- Guides the sliding stem of one vacuum nozzle in a turret that puts chips into tape pockets with 0.2 mm to spare on each side.
- Turret disc: aluminium, 8 mm thick, with an 8 mm reamed hole. Its underside is the datum.
- Stem: stainless steel, 4.95 mm. Its tip hangs 18.4 mm below the datum.
- Under the disc a spring, 7.4 mm outside and 6.2 mm inside, pushes the stem down with 2.5 to 4 N and needs a seat round the stem.
- A 5.8 mm shoulder on the stem ends its upward travel 2 mm from rest, at the datum.
- Above the disc a dog, clamped on the stem at any height, needs a face to stop on. That face may lie up to 18 mm above the datum.
- The stem gives about 0.35 mm at each pick and each placing, some 1,100 times an hour, without oil.
- Eight per machine, 480 a year.

The stem's tip has to stay on centre, so guide length matters most. The bore is turned and reamed to 5 mm. Pressing an 8.03 mm bush into the 8 mm hole should close it by about 0.015 mm, which leaves some 0.035 mm of play there and 0.05 mm above the disc.

Over a length of 14 mm that play lets the tip stray 0.07 mm from centre. A bush only as long as the disc is thick, 8 mm, would allow 0.10 mm, half of what the pocket has to spare.

The bush is flush with the disc's underside and stands 6 mm out at the top. Its ends do the rest of the work: the lower one seats the spring and stops the stem's shoulder, and the upper one stops the dog. The wall of 1.5 mm gives the spring its seat, and the 0.3 mm chamfers lead the bush into its hole.

Phosphor bronze runs dry on stainless steel with little wear. A stem sliding straight in the aluminium disc would soon wear the hole.

CAD program (build123d, mm):

```python
"""Nozzle bush."""

import math
from functools import cache
from build123d import *

STEM_D = 5
BUSH_D = 8
BUSH_L = 14


def outline(*corners):
    """A closed sketch through corners (u, v), rounded where a corner is (u, v, radius)."""
    marks = []
    for before, corner, after in zip(corners[-1:] + corners[:-1], corners, corners[1:] + corners[:1]):
        point = Vector(corner[:2])
        if len(corner) == 2:
            marks.append([point])
            continue
        back, on = (Vector(before[:2]) - point).normalized(), (Vector(after[:2]) - point).normalized()
        half, radius = math.radians(back.get_angle(on)) / 2, corner[2]
        reach, rise = radius / math.tan(half), radius / math.sin(half) - radius
        marks.append([point + back * reach, point + (back + on).normalized() * rise, point + on * reach])
    return lines_and_arcs(marks)


def lines_and_arcs(marks):
    """A closed sketch through corners [point] and arcs [start, middle, end], joined by straight lines."""
    with BuildSketch() as sketch:
        with BuildLine():
            for mark, following in zip(marks, marks[1:] + marks[:1]):
                if len(mark) == 3:
                    ThreePointArc(*mark)
                if (Vector(following[0]) - Vector(mark[-1])).length > 1e-6:
                    Line(mark[-1], following[0])
        make_face()
    return sketch.sketch


def turned(*steps, start=0, hole=0, edge=0):
    """Revolves steps (diameter, length) about z, upward from start, with a through hole and chamfered ends."""
    profile, z = [], start
    for diameter, length in steps:
        profile += [(diameter / 2, z), (diameter / 2, z + length)]
        z += length
    if edge:
        first, last = profile[0][0], profile[-1][0]
        profile = [(first - edge, start), (first, start + edge), *profile[1:-1], (last, z - edge), (last - edge, z)]
    spun((hole / 2, start), *profile, (hole / 2, z))


def spun(*corners, mode=Mode.ADD):
    revolve(Plane.XZ * outline(*corners), Axis.Z, mode=mode)


@cache
def make_nozzle_bush():
    with BuildPart() as bush:
        turned((BUSH_D + 0.03, BUSH_L), hole=STEM_D, edge=0.3)
    return bush.part


result = make_nozzle_bush()
```
